The elbow housing of a welding robot is open at the top for its cables and roll motor. This piece shuts it against dust and spatter.

Datum: elbow axis, x to the rear, y across, on the housing's milled top.
- Top face: x = −120 to 252, half width 80 from the front to x = −32, widening from there to 86 at x = 10, and 86 on to the rear.
- Opening: x = −62 to 236, y = ±63. A 1 mm rubber gasket surrounds it.
- M6 threads in the housing at x = −40, 80, 198, 230 and y = ±73.
- A wire feeder's bracket stands on the housing from the front edge to x = −70, y = −45 to 15. It must stay when the housing is opened.
- Two clamps for a cable boom stand here at x = 198 and 230. Each has one M6 screw at y = −73 and one at y = −17. The boom pulls with about 20 N, 384 mm behind the rear clamp.
- 1,000 a year.

A flat plate is enough, since the housing's top is milled flat. It is 5052 aluminium, 6 mm thick, laser cut, with its edges broken on the mill.

The boom sets the thickness. Its pull lifts the front clamp with 20 N × 384 / 32 = 240 N, shared by two M6 screws. The one at y = −73 goes on into the housing. The one at y = −17 lies over the opening and has only the plate to hold it, so the plate is tapped M6 there, with six turns of thread.

The outline runs 79 mm from the middle at the front and 85 mm from x = 10 on, 1 mm inside the housing's sides at both places. Between them its edge runs straight, and overhangs the housing's side by up to 3 mm, at x = −32. Nothing moves past there, so this lip may stay. A notch, 63 mm wide and reaching to x = −68, clears the feeder's bracket by 1.5 mm at each side and 2 mm at its toe. The plate therefore comes off to the rear with the feeder in place, and 6 mm of sealing land remains between notch and opening. Eight 6.6 mm holes take the screws.

The part in CadQuery (millimetres):

```python
"""Elbow cover."""

import math
import cadquery as cq

ELBOW_FRONT = -120
ELBOW_REAR = 252
ELBOW_HALF = 80
PANEL_HALF = 86
COVER_THICK = 6
BRACKET_Y = -15
BRACKET_WIDE = 60
BRACKET_TOE = -70
TAIL_Y = -45
TAIL_START = 188
CLEARANCE = {3: 3.4, 4: 4.5, 5: 5.5, 6: 6.6, 8: 9, 10: 11}

COVER_SCREWS = [(x, y) for x in (-40, 80, 198, 230) for y in (-73, 73)]
SADDLE_SPOTS = [(x, y) for x, y in COVER_SCREWS if x > TAIL_START and y < 0]
SADDLE_REACH = TAIL_Y - SADDLE_SPOTS[0][1]
SADDLE_TAP = 6  # threads at their major diameter

# The sides bend at x = 10, rounded to a radius of 100
BEND_X = 10
BEND_RADIUS = 100
front_half = ELBOW_HALF - 1
rear_half = PANEL_HALF - 1
bend = math.atan2(rear_half - front_half, BEND_X - ELBOW_FRONT)
reach = BEND_RADIUS * math.tan(bend / 2)
bend_start = (BEND_X - reach * math.cos(bend), rear_half - reach * math.sin(bend))
bend_end = (BEND_X + reach, rear_half)

notch = (
    cq.Workplane("XY")
    .box(BRACKET_TOE + 2 - (ELBOW_FRONT - 10), BRACKET_WIDE + 3, COVER_THICK, centered=(False, True, False))
    .edges("|Z")
    .fillet(2)
    .translate((ELBOW_FRONT - 10, BRACKET_Y, 0))
)

cover = (
    cq.Workplane("XY")
    .moveTo(ELBOW_FRONT, -front_half)
    .lineTo(bend_start[0], -bend_start[1])
    .tangentArcPoint((bend_end[0], -bend_end[1]), relative=False)
    .lineTo(ELBOW_REAR, -rear_half)
    .lineTo(ELBOW_REAR, rear_half)
    .lineTo(*bend_end)
    .tangentArcPoint(bend_start, relative=False)
    .lineTo(ELBOW_FRONT, front_half)
    .close()
    .extrude(COVER_THICK)
    .edges("|Z and <X")
    .fillet(5)
    .edges("|Z and >X")
    .fillet(8)
    .cut(notch)
)

result = (
    cover.faces(">Z")
    .workplane(origin=(0, 0, COVER_THICK))
    .pushPoints(COVER_SCREWS)
    .hole(CLEARANCE[6])
    .pushPoints([(x, TAIL_Y + SADDLE_REACH) for x, _ in SADDLE_SPOTS])
    .hole(SADDLE_TAP)
)
```
